The undriven side of a butterfly valve's disc turns on this short shaft, which also sets the disc's position along its axis. Distances run outward from the pipe's centreline.
- Disc: 30 mm bore from 58 to 88 mm; a 1:50 taper pin crosses the axis at 77 mm, 10.68 mm across there.
- Bearing: 30 mm bore, 91 to 161 mm, PTFE-lined.
- Thrust room: a 40 mm pocket from 173 mm to the closed cover at 181.24 mm. It holds two washers, 31 x 39.4 x 1.5 mm, with 0.10 mm of total float.
- Load: 26 kN sideways; 1.2 kN along the axis; about 39 Nm of bearing friction through the pin.
- It must not be able to leave the valve if the pin fails.
- Heating water at 100 °C, 25 bar. Yearly need: 400.

The 26 kN crosses from disc to bearing over a 3 mm gap, so shear is 26 kN / 705 mm² = 37 MPa, and bending adds more. Strain-hardened 316 bar has the strength and stands the water.

The journal is ground to 29.96 mm for 0.04 mm of play in the bearing. The collar is turned from the same bar, so no ring or screw can come loose. It is 39 mm across and 5.14 mm thick: the 8.24 mm room less two washers and 0.10 mm of float. The closed cover behind it stops the shaft from being blown out.

The shaft is 120.66 mm long and starts at 59 mm, just inside the disc's boss, with a 1 mm chamfer to enter bearing and disc. The pin hole is drilled undersize, then tapered while the shaft stands in its disc, so one pin fits both without play. It leaves over 9 mm of metal on each side.

CAD program (FreeCAD, mm):

```python
"""Subshaft. z runs outward from its inner end, 59 mm from the pipe's centreline; SUB_FROM, SUB_PIN and COVER_X count from the centreline and are negative on this side."""

import FreeCAD as App
import Part
from FreeCAD import Vector

AXIS_Y = 54
PAD_X = 181
GASKET_T = 0.5
SQUEEZE = 0.06
DISC_Y = 20
DISC_AXIS = AXIS_Y - DISC_Y
PIN_D = 10
PIN_L = 60
PIN_TAPER = 1 / 50
SUB_PIN = -77
SHAFT_D = 30
PLAY = 0.04
SUB_FROM = -59
THRUST_D, THRUST_DEPTH, WASHER_T, END_FLOAT = 40, 8, 1.5, 0.04
SETTLING = 0.06  # more float on the cover's side, which its gasket may take up
GASKET_SEAT = 0.2
COVER_GAP = GASKET_T - SQUEEZE - GASKET_SEAT  # the cover stands clear of the pad, so that its screws load the gasket
COVER_X, SUB_COLLAR_T = -PAD_X - COVER_GAP, THRUST_DEPTH + COVER_GAP - 2 * WASHER_T - END_FLOAT - SETTLING


def pin_r(z):
    """The radius of a pin's hole at z behind the disc's face."""
    return (PIN_D + PIN_TAPER * z) / 2


def pin_hole():
    """Cut in one pass through disc and shaft, clamped together"""
    return Part.makeCone(pin_r(0), pin_r(PIN_L), PIN_L, Vector(-DISC_AXIS, 0, SUB_FROM - SUB_PIN), Vector(1, 0, 0))


JOURNAL_R = (SHAFT_D - PLAY) / 2
SUB_END = SUB_FROM - COVER_X - WASHER_T - END_FLOAT / 2 - SETTLING  # the subshaft's length

tip = Part.makeCone(JOURNAL_R - 1, JOURNAL_R, 1)
journal = Part.makeCylinder(JOURNAL_R, SUB_END - SUB_COLLAR_T - 1, Vector(0, 0, 1))
collar = Part.makeCylinder(THRUST_D / 2 - 0.5, SUB_COLLAR_T, Vector(0, 0, SUB_END - SUB_COLLAR_T))

shaft = journal.multiFuse([tip, collar])
shaft = shaft.cut(pin_hole())

result = shaft
Part.show(result)
```
